- Two microplates stand upright on this part, on opposite sides, and spin at 2,500 rpm.
- Datum: the axis, and the level the plates stand on.
- Shaft: 10 mm, from 38.5 mm up, set screw at 48.5 mm, parallel 2.5 mm cross hole at 60.5 mm.
- Two metal chambers stand at datum level, 36.8 to 62.2 mm from the axis, 91.4 mm wide outside, 89 mm inside. Plates: 85.48 ±0.5 mm wide.
- Pull per chamber with plate: (0.054 × 0.055 + 0.040 × 0.054) × 262² = 352 N, half here.
- Fixed mains motor on the axis: 56 mm across up to 18.5 mm, 48 mm up to 32.5 mm. Its cooling air must escape upward.
- A brake pad presses up with 3 N at −2 mm, 73 to 81 mm out.
- Drips fall from a 79 mm radius disc above, which is closed round the shaft out to 37 mm from the axis; live parts lie below.
- Room: 85 mm radius.
- 3,000 a year.

The motor stands between the plates, so the disc rises over it as a bell. The bell clears the motor by 3 mm, and its 2 mm wall passes inside the chambers. Because it surrounds a mains motor, the disc is moulded in flame-retardant PC-ABS. The shaft bore is cut after moulding, to run true.

Four 9 mm vents in the bell's roof let the warm air out. They end 26.5 mm from the axis, under the closed middle of the upper disc, which keeps falling drips off them.

Sockets 6 mm high hold the chambers with 0.05 mm of play at the foot and open upward for epoxy. If a socket's outer wall, 1.95 mm thick, carried the 176 N alone, it would see 176 × 3 / (91 × 1.95² / 6) = 9 MPa.

Ribs 86.3 mm apart keep a nominal plate within 0.4 mm of centre; the chamber alone would allow 1.8 mm.

The rim is 80.5 mm in radius inside and 7 mm high, so drips from the upper disc land within it while the rotor stands. At speed they are thrown over it against the housing's wall, which must lead them past the live parts.

CAD program (CadQuery, mm):

```python
"""Bottom disc. z = 0 lies 32.5 mm below the level the plates stand on, which is BAY_Z."""

import cadquery as cq

ROOF_Z = 170
BAY_W, BAY_IN, BAY_OUT = 86.3, 38, 61
DISC_R = 82
DISC_T = 2
DISC_Z = 30.5
RIM_T = 1.5
RIM_H = 7
BAY_Z = DISC_Z + DISC_T
CHAMBER_T = 1.2
CHAMBER_W = 89
SOCKET_H = 6
BELL_R = 31
BELL_Z = 65
HUB_D = 15
HUB_Z = (72, 98)
BELL_VENTS, BELL_VENT_D, BELL_VENT_R = 4, 9, 22
SHAFT_D = 10
SET_SCREW_Z = 81
SET_SCREW_HOLE = 3
CROSS_PIN_D = 2.5
CROSS_PIN_Z = 93


def chamber_plan(grow):
    """Both chambers seen from above, their outside grown by so much."""
    x = (BAY_IN + BAY_OUT) / 2
    return (
        cq.Sketch()
        .push([(-x, 0), (x, 0)])
        .rect(BAY_OUT - BAY_IN + 2 * (CHAMBER_T + grow), CHAMBER_W + 2 * (CHAMBER_T + grow))
        .reset()
        .vertices()
        .fillet(2 * CHAMBER_T + grow)
    )


def make_tray(r):
    """A plate under z = 0, with a rim and two sockets for the chambers on it; it is moved up to BAY_Z below."""
    plate = (
        cq.Workplane("XZ")
        .polyline([(0, -DISC_T), (r, -DISC_T), (r, 0), (r - 0.1, RIM_H), (r - RIM_T + 0.1, RIM_H), (r - RIM_T, 0), (0, 0)])
        .close()
        .revolve(360, (0, 0), (0, 1))
        .edges(cq.selectors.RadiusNthSelector(0))
        .fillet(0.6)
    )
    sockets = cq.Workplane("XY").placeSketch(chamber_plan(2)).extrude(SOCKET_H, taper=1)
    # A socket's foot locates its chamber; above, it opens for the epoxy
    opening = cq.Workplane("XY").placeSketch(chamber_plan(0.05)).extrude(SOCKET_H, taper=-2)
    return plate.union(sockets.cut(opening))


drilled = True

hub = HUB_D / 2

# ribs that centre the plates by their SBS flange, with a lead-in
ribs = (
    cq.Workplane("XY", origin=(0, 0, BAY_Z))
    .rarray(BAY_IN + BAY_OUT, BAY_W + 1.2, 2, 2)
    .rect(BAY_OUT - BAY_IN - 1.6, 1.2)
    .extrude(RIM_H, taper=0.6)
    .edges(
        cq.selectors.BoxSelector(
            (-DISC_R, -BAY_W / 2 - 0.2, BAY_Z + RIM_H - 0.1),
            (DISC_R, BAY_W / 2 + 0.2, BAY_Z + RIM_H + 0.1),
        )
    )
    .chamfer(0.5)
)

# bell over the motor
bell = (
    cq.Workplane("XZ")
    .polyline([(0, BAY_Z), (BELL_R + DISC_T + 0.6, BAY_Z), (BELL_R + DISC_T, BELL_Z + 1.7), (hub + 0.2, HUB_Z[0] + 4.8), (hub, HUB_Z[1]), (0, HUB_Z[1])])
    .close()
    .revolve(360, (0, 0), (0, 1))
)

# gussets round the hub
gusset = cq.Workplane("XY", origin=(0, 0, BELL_Z)).rect(2 * BELL_R, 2).extrude(HUB_Z[1] - BELL_Z, taper=0.6)
gussets = (
    gusset.rotate((0, 0, 0), (0, 0, 1), 45)
    .union(gusset.rotate((0, 0, 0), (0, 0, 1), 135))
    .intersect(cq.Workplane(obj=cq.Solid.makeCone(BELL_R - 2, hub - 1, 24, cq.Vector(0, 0, BELL_Z))))
)

hollow = (
    cq.Workplane("XZ")
    .polyline([(0, DISC_Z), (BELL_R + 0.6, DISC_Z), (BELL_R, BELL_Z), (hub + 0.1, HUB_Z[0] + 2.2), (hub, HUB_Z[0]), (0, HUB_Z[0])])
    .close()
    .revolve(360, (0, 0), (0, 1))
    .edges("%CIRCLE")
    .filter(lambda e: hub + 0.05 < e.radius() < BELL_R + 0.05)
    .fillet(1)
)

# the motor's cooling air leaves here
vents = (
    cq.Workplane("XY", origin=(0, 0, BELL_Z))
    .polarArray(BELL_VENT_R, 0, 360, BELL_VENTS)
    .circle(BELL_VENT_D / 2)
    .extrude(HUB_Z[1] - BELL_Z)
)

disc = (
    make_tray(DISC_R)
    .translate((0, 0, BAY_Z))
    .union(ribs)
    .union(bell)
    .union(gussets)
    .cut(hollow)
    .cut(vents)
)

if drilled:
    shaft = cq.Workplane("XY").circle(SHAFT_D / 2).extrude(ROOF_Z)
    cross_pin = cq.Workplane("XZ", origin=(0, 0, CROSS_PIN_Z)).circle(CROSS_PIN_D / 2).extrude(HUB_D, both=True)
    set_screw = cq.Workplane("XZ", origin=(0, 0, SET_SCREW_Z)).circle(SET_SCREW_HOLE / 2).extrude(HUB_D)
    disc = disc.cut(shaft).cut(cross_pin).cut(set_screw)

result = disc
```
